- A flexible wire locks a cap into a cylinder. This part closes the hole where the wire enters, and pulls the wire out at overhaul.
- Datum: the flat seat round the hole, 20 mm across; depth counts inward.
- Hole: M10 × 1.5, threaded 26 deep. At its mouth is a recess of 15.5 × 1.5 deep for a 10 × 2 O-ring.
- Wire: 3.175 mm, ending in a sleeve of 5.5 diameter and 4 long, which lies from 14.75 to 18.75 deep.
- The part must turn while the wire doesn't, and hook on while the sleeve still stands out of the hole.
- Pull: up to 500 N.
- Worked with a screwdriver, outdoors, −20 to 80 °C.
- Two per actuator, 1,000 a year.

Hooking on from the side and then turning freely asks for a T-slot in the shank's end. The part is turned and threaded from stainless steel 304 rod, then slotted, so it needs no mould.

- The shank is 23 long. Its slot is 6 wide round the sleeve and 3.5 wide round the wire, with a flat ledge between them at 19 deep.
- The ledge holds about 10 mm² of the sleeve's end, so 500 N give 50 MPa. That is near the limit of moist nylon, but only a quarter of the stress at which 304 yields.
- The wall round the sleeve is weaker still: 1.1 thick at the thread's root, open on one side, 16 mm² in all, with its centre 1.4 off the wire. Once the shank is out of the hole, with most of the wire still to come, 500 N give 31 MPa in tension and 59 in bending. That makes 90, about twice what moist nylon bears, so in PA6 the part would fail the pull. Stainless steel 304 yields at about 200 MPa, over twice the 90, and so the rod is of that; the thread is greased against seizing.
- The head is 18 across, inside the 20 mm seat, and covers the 15.5 recess. It presses the 2 mm O-ring down to 1.5.
- A 7.8 neck, 3 long, keeps the thread clear of the O-ring.
- A screwdriver slot, 2.5 wide and 3 deep, crosses the 9 mm head.

The model, in build123d:

```python
"""Key head, of stainless steel 304. z = 0 bears on the body; the shank points down."""

from build123d import *

UNDER_TOP = (Align.CENTER, Align.CENTER, Align.MAX)
KEY_THREAD = (10, 1.5, 8.5, 26, 29)
KEY_HEAD_D, KEY_HEAD_H, KEY_SHANK = 18, 9, 23
KEY_NECK = (7.8, 3)
KEY_SLOT = (2.5, 3)
KEY_CHAMBER, KEY_THROAT = (6, 4.5), (3.5, 4)  # width and height of the T-slot's two parts; the head turns on the nipple, and its flat ledge draws the key out with up to 500 N


def corners_at(sketch, *points):
    """The sketch's vertices that lie nearest to these points."""
    return [sketch.vertices().sort_by_distance((*p, 0))[0] for p in points]


head, shank, neck = KEY_HEAD_D / 2, KEY_THREAD[0] / 2, KEY_NECK[0] / 2
with BuildPart() as screw:
    with BuildSketch(Plane.XZ) as section:
        Polygon((0, -KEY_SHANK), (shank, -KEY_SHANK), (shank, -KEY_NECK[1]), (neck, -KEY_NECK[1]), (neck, 0), (head, 0), (head, KEY_HEAD_H), (0, KEY_HEAD_H), align=None)
        chamfer(corners_at(section.sketch_local, (shank, -KEY_SHANK), (head, KEY_HEAD_H)), 1)
    revolve(axis=Axis.Z)
    with Locations((0, 0, KEY_HEAD_H)):
        Box(KEY_HEAD_D, *KEY_SLOT, align=UNDER_TOP, mode=Mode.SUBTRACT)
    for (width, height), z in ((KEY_THROAT, -KEY_SHANK), (KEY_CHAMBER, KEY_THROAT[1] - KEY_SHANK)):  # the T-slot, open toward +Y
        with BuildSketch(Plane.XY.offset(z)):
            SlotCenterPoint((0, shank), (0, 0), width)
        extrude(amount=height, mode=Mode.SUBTRACT)

result = screw.part
```
